An upper-arm cuff needs its lining. The cuff is a cloth band, stiffened on one side by a shell, and a strap closes it round arm and shell together.

From the cuff's axis:
- The band's inner face has a radius of 56 mm and is 54 mm wide.
- It runs round 324 degrees, and the remaining 36 must stay open so that the cuff can be spread.
- The arm inside is up to 90 mm across with its sleeve.

The elbow drive can press the arm sideways against the lining with up to 190 N. It is worn for whole sessions against clothing, and must be soft at the edges. We make ten a year, and fit them by hand with glue.

Foam spreads the force, and 10 mm of it takes the radius from 56 to 46 mm. That leaves a bore of 92 mm for a 90 mm arm, and the strap takes up the rest. It can draw until the lining's ends meet, at a bore of 288 / π − 10 = 82 mm. With 6 mm foam they would meet at 300 / π − 6 = 89 mm, and a thinner arm would stay loose.

One thickness can't suit every arm, so the foam is chosen to the wearer's before it is glued in:
- Arms from 85 to 90 mm: 10 mm thick and 288 mm long, as the program draws it.
- From 75 to 85 mm: 15 mm thick and 274 mm long, which closes to 72 mm.
- From 65 to 75 mm: 20 mm thick and 260 mm long, which closes to 63 mm.

The strap so keeps 2 to 3 mm of bore to draw on the thinnest arm of each range. The thicker two are up to 3 mm tight on the thickest, which the foam gives. An arm under 63 mm would still be loose, but that is a girth of 198 mm, and few grown wearers have less. A new wearer may need a new lining.

At 190 N the pressure over the arm's width is 190 / (90 × 54) = 0.039 MPa, and on a 65 mm arm 190 / (65 × 54) = 0.054 MPa. The lining is as wide as the band, so no hard cloth edge meets the arm.

It is a plain rectangle, cut flat by laser. The length is measured at mid-thickness: 324 degrees at 51 mm radius is 288 mm. Bent into the band, the outer face stretches by 10% and the inner one closes up as much, or by 22% at 20 mm thickness, which soft foam allows without creases. Its ends stop where the band's do and leave the gap free.

There are no holes or slots. Glue over the whole outer face holds it, and the strap keeps it pressed against the band.

CAD program (FreeCAD, mm):

```python
"""Short pad, bent as it lies in the band.

The origin is on its outer face, in the middle of one end; the cuff's axis runs along y at z = 56.
"""

import FreeCAD as App
import Part
from FreeCAD import Vector

CLOTH_T = 2
CUFF_GAP = 36
r, length, foam = 58, 54, 10  # upper arms; foam 15 for an arm of 75 to 85, and 20 for a thinner one

end = Part.Face(Part.makePolygon([
    Vector(0, -length / 2, 0),
    Vector(0, length / 2, 0),
    Vector(0, length / 2, foam),
    Vector(0, -length / 2, foam),
    Vector(0, -length / 2, 0),
]))
result = end.revolve(Vector(0, 0, r - CLOTH_T), Vector(0, -1, 0), 360 - CUFF_GAP)
Part.show(result)
```
